Inside a wall-mounted car charger, the output cable must be held so that a 150 N pull from outside never reaches its screwed terminals. This part presses the cable into the housing.

Take the cable's axis as datum. The cable is round, 16.5 mm across, with a rubbery jacket. Behind it, the housing has a cradle about 3 mm wide, with a groove of 7.5 mm radius about the axis. To each side, 16 mm from the axis, stands a screw boss 7.5 mm across, whose top lies 1 mm in front of the axis. The bosses take 3.5 mm screws with 6.6 mm heads, driven from the front.

The box is dry but reaches about 70 °C on a hot day, and the grip must last for years. We need 30,000 a year.

The grip has to outlast years of warmth, so I choose steel, which doesn't creep as a plastic strap would. It is 1.5 mm galvanised strip, 12 mm wide and 44 long, blanked and then formed.

The crown has an inside radius of 7.5 mm about the cable's axis and wraps 100 degrees of it. With the cradle opposite, it squeezes the cable from 16.5 to 15 mm, or 9%. The feet land flat on the bosses, 1 mm in front of the axis, so the squeeze is set by the shape and not by how hard the screws are driven.

From the crown, straight flanks run down at 50 degrees to the feet. The bends there have an inside radius of one thickness. The 4.5 mm holes leave play on the 3.5 mm screws, and their edges stay more than 3 mm from the bends, so that forming doesn't pull them oval.

The model, in OpenSCAD:

```openscad
// Cable saddle.

$fn = 96;

CABLE_D = 16.5;
SADDLE_W = 12;
SADDLE_L = 44;
SADDLE_PITCH = 32;
SADDLE_T = 1.5;
SADDLE_ANGLE = 50;
SADDLE_RISE = 1;
GRIP_R = CABLE_D / 2 - 0.75;
SADDLE_PEAK = (GRIP_R + SADDLE_T / 2) / cos(SADDLE_ANGLE);
SADDLE_KNEE = (SADDLE_PEAK - SADDLE_RISE - SADDLE_T / 2) / tan(SADDLE_ANGLE);
M4_HOLE = 4.5;

foot = SADDLE_RISE + SADDLE_T / 2;
knee_r = 1.5 * SADDLE_T;
knee_x = SADDLE_KNEE + knee_r * tan(SADDLE_ANGLE / 2);
eps = 0.01;

function arc(c, r, from, to, steps = 32) =
    [for (i = [0:steps])
        let (a = from + (to - from) * i / steps)
        c + r * [cos(a), sin(a)]];

// One face of the strap, left to right, s above its centreline.
function strap_side(s) = concat(
    [[-SADDLE_L / 2 - eps, foot + s]],
    arc([-knee_x, foot + knee_r], knee_r - s, -90, SADDLE_ANGLE - 90),
    arc([0, 0], GRIP_R + SADDLE_T / 2 + s, 90 + SADDLE_ANGLE, 90 - SADDLE_ANGLE),
    arc([knee_x, foot + knee_r], knee_r - s, 270 - SADDLE_ANGLE, 270),
    [[SADDLE_L / 2 + eps, foot + s]]
);

function reversed(p) = [for (i = [len(p) - 1:-1:0]) p[i]];

module strap_profile() {
    polygon(concat(strap_side(SADDLE_T / 2), reversed(strap_side(-SADDLE_T / 2))));
}

// Outline from above, with rounded corners and the screw holes.
module plan() {
    difference() {
        offset(r = SADDLE_T) offset(delta = -SADDLE_T)
            square([SADDLE_L, SADDLE_W], center = true);
        for (x = [-SADDLE_PITCH / 2, SADDLE_PITCH / 2])
            translate([x, 0]) circle(d = M4_HOLE);
    }
}

module saddle() {
    intersection() {
        rotate([90, 0, 0])
            linear_extrude(height = SADDLE_W + 2 * eps, center = true)
                strap_profile();
        linear_extrude(height = SADDLE_PEAK)
            plan();
    }
}

saddle();
```
